- Rear end wall of a robot's sheet-steel cover, round two fire-hose inlets.
- Datum: middle of the cover's lower edge; x sideways, z up, in mm.
- The cover's section: sides at x = ±245 up to z = 134, then sloping to ±167 at z = 212. Between x = ±86 an air scoop dips to z = 180 at this wall.
- Two hose couplings, up to Ø104, stand out at z = 76 and spread to x = ±136. The wall must draw off rearward over them.
- A separate sill, 278 × 48, closes the wall's lower middle, so that the cover can lift past the pipes.
- A steel frame behind has M5 threads at (±225, 30) and (±225, 114).
- M16 sockets clamp through the wall at (±153, 162). Plugs, Ø26, stand on the frame at (±173, 41).
- Hose spray, heat and knocks; 120 a year.

Everything this wall meets lies in one plane, so it stays a flat laser-cut blank of 2 mm DC01, with no bends. The frame behind gives it stiffness. Edges are brushed before powder coating.

The outline follows the cover's section, with a notch 172 mm wide and 32 deep for the scoop.

The inlet opening is an oval, 282 × 134 mm. Its half-width of 141 clears the couplings' 136, so the wall comes off without unscrewing them. Below, a cut-out 279 wide and 48.5 high opens the oval downward. It leaves a 0.5 mm seam round the sill.

The plugs get Ø40 holes, 7 mm wider all round than their rings, so the wall comes off over them. The sockets get Ø16.5, so their flanges cover the gap. Four Ø5.5 holes take the M5 screws.

CAD program (OpenSCAD, mm):

```openscad
// Tail, drawn flat: y here is the brief's z, and z runs rearward from the frame's face.

$fn = 96;
EPS = 0.01;

SIDES = [1, -1];  // right, left
COVER_HALF = 245;
COVER_T = 2;
SHOULDER_Z = 134;
COVER_TOP = 212;
COVER_R = 4;
TOP_HALF = 167;
SCOOP_HALF = 86;
SCOOP_Z = 180;
TAIL_SCREWS = [for (s = SIDES, z = [30, 114]) [s * 225, z]];
SILL = [278, 48];
SEAM = 0.5;
TAIL_PLUG = [173, 41];
TAIL_PLUG_D = 40;
TAIL_SOCKET = [153, 162];
PIPE_Z = 76;
INLET = [282, 134];
CLEAR_5 = 5.5;
CLEAR_16 = 16.5;

// The cover's outline: rounded at the shoulders and top, square at the foot and the scoop.
module cover() {
    foot = 3 * COVER_R;  // runs below y = 0, then trimmed square
    difference() {
        offset(r = COVER_R) offset(delta = -COVER_R)
            polygon([
                [-COVER_HALF, -foot],
                [COVER_HALF, -foot],
                [COVER_HALF, SHOULDER_Z],
                [TOP_HALF, COVER_TOP],
                [-TOP_HALF, COVER_TOP],
                [-COVER_HALF, SHOULDER_Z]
            ]);
        translate([-COVER_HALF - 1, -foot - 1])
            square([2 * COVER_HALF + 2, foot + 1]);
        translate([-SCOOP_HALF, SCOOP_Z])
            square([2 * SCOOP_HALF, COVER_TOP - SCOOP_Z + EPS]);
    }
}

module inlet_opening() {
    r = INLET[1] / 2;
    hull()
        for (s = SIDES)
            translate([s * (INLET[0] / 2 - r), PIPE_Z])
                circle(r, $fn = 240);
}

// Holes at each point.
module pierced(points, d) {
    for (p = points)
        translate(p) circle(d = d);
}

linear_extrude(COVER_T)
    difference() {
        cover();
        inlet_opening();
        square([SILL[0] + 2 * SEAM, 2 * (SILL[1] + SEAM)], center = true);
        pierced(TAIL_SCREWS, CLEAR_5);
        pierced([for (s = SIDES) [s * TAIL_PLUG[0], TAIL_PLUG[1]]], TAIL_PLUG_D);
        pierced([for (s = SIDES) [s * TAIL_SOCKET[0], TAIL_SOCKET[1]]], CLEAR_16);
    }
```
